We need 10,000 a year of a compound gear that turns loose on an output shaft's stub, inside a closed and greased gearbox. Heights start at the face of a fixed boss, 5 mm across, on which the gear may rub; a gear on the shaft closes the space at 6.85 mm. The acetal stub is 3.0 mm at that upper end and tapers to 2.88 at the boss.

Parallel to it, 11.25 mm away, a 15-tooth acetal pinion reaches up to 3.15 and drives this gear at half speed. On the same parallel axis a 30-tooth acetal gear lies from 4.85 to 6.35, to be driven at half speed again. Teeth are module 0.5, 20 degrees, unshifted. The torque is 10 mN m at stall, at up to 1,600 rpm.

Both mates and the shaft are acetal, so nylon is the better partner, and it moulds in one piece. Two halvings at 11.25 mm call for 30 teeth below and 15 above.

The lower teeth are 2.4 mm wide and end well short of the 30-tooth neighbour. The upper ones run on to the end of the piece. Their load is 10 / 3.75 = 2.7 N, which is light for module 0.5.

At 6.55 mm long, the gear has 0.15 mm of play at each end. Its long bore keeps it from tilting. The bore tapers by 0.5 degrees a side like the stub and is 0.1 mm larger throughout, so the core's draft costs no fit. The lower mouth is flared to 3.8 mm.

A recess 0.8 mm deep lightens the web. The gate is on the back, clear of the thrust face.

The part in build123d (millimetres):

```python
"""First gear. Its z = 0 is the gear's lower end, 0.15 above the boss's face; FIRST_Z, OUTPUT_Z and the stub's z count from a plane 1.35 above that face."""

import math
from build123d import *

FINE_DRAFT = 0.5
GEAR_PLAY = 0.1
MODULE, PRESSURE, BACKLASH = 0.5, 20, 0.09
SMALL_TEETH = 15
LARGE_TEETH = 30
END_PLAY = 0.15
FIRST_Z, FIRST_FACE = -1.2, 2.4
WEB_R = 5.7
OUTPUT_Z = 5.5
STUB_D = 3
LOW = (Align.CENTER, Align.CENTER, Align.MIN)
HIGH = (Align.CENTER, Align.CENTER, Align.MAX)


def tan(degrees):
    return math.tan(math.radians(degrees))


def polar(radius, angle):
    return radius * math.cos(angle), radius * math.sin(angle)


def drafted(diameter, length, align=LOW, mode=Mode.SUBTRACT):
    """A moulded hole or pin, of this diameter at half its length. From z = 0 it narrows upward (LOW) or downward (HIGH)."""
    radii = [(diameter + side * length * tan(FINE_DRAFT)) / 2 for side in (1, -1)]
    return Cone(*(radii if align == LOW else radii[::-1]), length, align=align, mode=mode)


def stub_diameter(z):
    """The output gear's stub narrows toward its end."""
    return STUB_D - 2 * (OUTPUT_Z - z) * tan(FINE_DRAFT)


def tooth_angle(teeth, shift, radius):
    """Half the angle that an involute tooth spans at this radius."""
    involute = lambda a: math.tan(a) - a
    pitch, pressure = MODULE * teeth / 2, math.radians(PRESSURE)
    thick = MODULE * (math.pi / 2 + 2 * shift * math.tan(pressure)) - BACKLASH / 2
    return thick / (2 * pitch) + involute(pressure) - involute(math.acos(min(pitch * math.cos(pressure) / radius, 1)))


def spur(teeth, shift=0.0, turn=0.0):
    """Spur gear with a tooth on +x, or `turn` pitches on from there."""
    pitch = MODULE * teeth / 2
    root, tip = pitch - MODULE * (1.25 - shift), pitch + MODULE * (1 + shift)
    start = max(pitch * math.cos(math.radians(PRESSURE)), root - 0.1)
    with BuildSketch() as tooth:
        with BuildLine():
            flank = [polar(r, tooth_angle(teeth, shift, r)) for r in (start, (start + tip) / 2, tip)]
            other = [(x, -y) for x, y in flank]
            ThreePointArc(*flank)
            ThreePointArc(*other)
            Line(flank[-1], other[-1])
            Polyline(flank[0], (0, 0), other[0])
        make_face()
    with BuildSketch() as gear:
        Circle(root)
        with PolarLocations(0, teeth, turn * 360 / teeth):
            add(tooth.sketch)
    return gear.sketch


length = OUTPUT_Z - END_PLAY - FIRST_Z
with BuildPart() as gear:
    with BuildSketch():
        add(spur(LARGE_TEETH))
    extrude(amount=FIRST_FACE)
    with Locations((0, 0, FIRST_FACE)):  # web
        Cylinder(WEB_R, FIRST_FACE / 3, align=HIGH, mode=Mode.SUBTRACT)
    with BuildSketch():
        add(spur(SMALL_TEETH))
    extrude(amount=length)
    with Locations((0, 0, length)):
        drafted(stub_diameter(FIRST_Z + length / 2) + GEAR_PLAY, length, HIGH)
    Cone(STUB_D / 2 + 0.4, STUB_D / 2 - 0.1, 0.5, align=LOW, mode=Mode.SUBTRACT)

result = gear.part
```
